- Two of these run from front to back in a plasma cleaner's frame and carry its vacuum chamber.
- Ends: between a front and a rear cross beam, both 40 mm square, with 710 mm between their facing sides. All tops are level.
- Chamber: two feet, each 50 x 60 mm with an M8 thread right through its 20 mm thickness, rest on the bearer at 55 and 455 mm from the front beam. Screws can come only from below.
- Setting: the chamber's front flange sits in an opening of the cabinet skin with a gap of 1 mm all round, and must be centred there at assembly.
- The sides of a generator cradle, 2 mm sheet, are attached to the bearers' outer faces, which are 500 mm apart.
- Load: 490 N at each foot (200 kg on four feet), plus half of a 12 kg generator, whose middle lies 105 mm behind the front beam.
- Needed: 120 a year.

What counts here is a straight seat for the feet and some freedom to shift the chamber. The bearer is S235 square tube, 40 x 40 x 1.5, sawn to 710 mm, drilled, welded between the cross beams and powder coated.

The holes under the feet are 10 mm for M8 screws. That lets the chamber move 1 mm each way on the level, as much as the gap at either side of its flange. The holes can't set its height. The flange's lower edge lies 5 mm above the undersides of the feet, so the skin must be welded on with the lower edge of its opening 4 mm above the bearers' tops. Shims under the feet then lift a flange that still sits low. Below each is a 19 mm hole in the bottom wall, through which the 17.8 mm head of a flanged screw passes. The head then bears on the inside of the top wall, and tightening can't crush the tube.

The worst bending is at the rear foot. The rear beam carries 361 N there, 9 N of it from the generator, and 361 N x 255 mm = 92 N m, or about 50 MPa at the drilled section.

The part in build123d (millimetres):

```python
"""Bearer, about its own middle, with y to the rear and z up.

POST_Y (the front beam's middle) and MOUTH_Y (the chamber's mouth) count from the cabinet's front, FOOT_YS from the mouth.
"""

from build123d import *

WIDTH = 1000
HALF = WIDTH / 2
TUBE, TUBE_WALL, TUBE_R = 40, 1.5, 3
KEY_HOLE = 19  # lets a flanged screw through the lower wall
BEARER_HOLE = 10
POST_Y = 125
BEARER_L = WIDTH - 2 * POST_Y - TUBE
MOUTH_Y = -3
FOOT_YS = (203, 603)
CUT = Mode.SUBTRACT


def across(axis, level):
    return {"X": Plane.YZ.offset(level), "Y": Plane.XZ.offset(-level), "Z": Plane.XY.offset(level)}[axis]


def prism(sketch, axis, start, end, mode=Mode.ADD):
    extrude(across(axis, min(start, end)) * sketch, amount=abs(end - start), dir=getattr(Axis, axis).direction, mode=mode)


def circles(d, *places):
    with BuildSketch() as sketch:
        with Locations(*(places or [(0, 0)])):
            Circle(d / 2)
    return sketch.sketch


def oblongs(w, h, r=0, *places):
    with BuildSketch() as sketch:
        with Locations(*(places or [(0, 0)])):
            if r:
                RectangleRounded(w, h, r)
            else:
                Rectangle(w, h)
    return sketch.sketch


def bore(d, axis, start, end, *places):
    prism(circles(d, *places), axis, start, end, CUT)


BEARER_HOLES = [(0, MOUTH_Y + y - HALF) for y in FOOT_YS]


def square_tube(axis, length):
    prism(oblongs(TUBE, TUBE, TUBE_R), axis, -length / 2, length / 2)
    prism(oblongs(TUBE - 2 * TUBE_WALL, TUBE - 2 * TUBE_WALL, TUBE_R - TUBE_WALL), axis, -length / 2, length / 2, CUT)


with BuildPart() as bearer:
    square_tube("Y", BEARER_L)
    bore(BEARER_HOLE, "Z", 0, TUBE, *BEARER_HOLES)
    bore(KEY_HOLE, "Z", -TUBE, 0, *BEARER_HOLES)

result = bearer.part
```
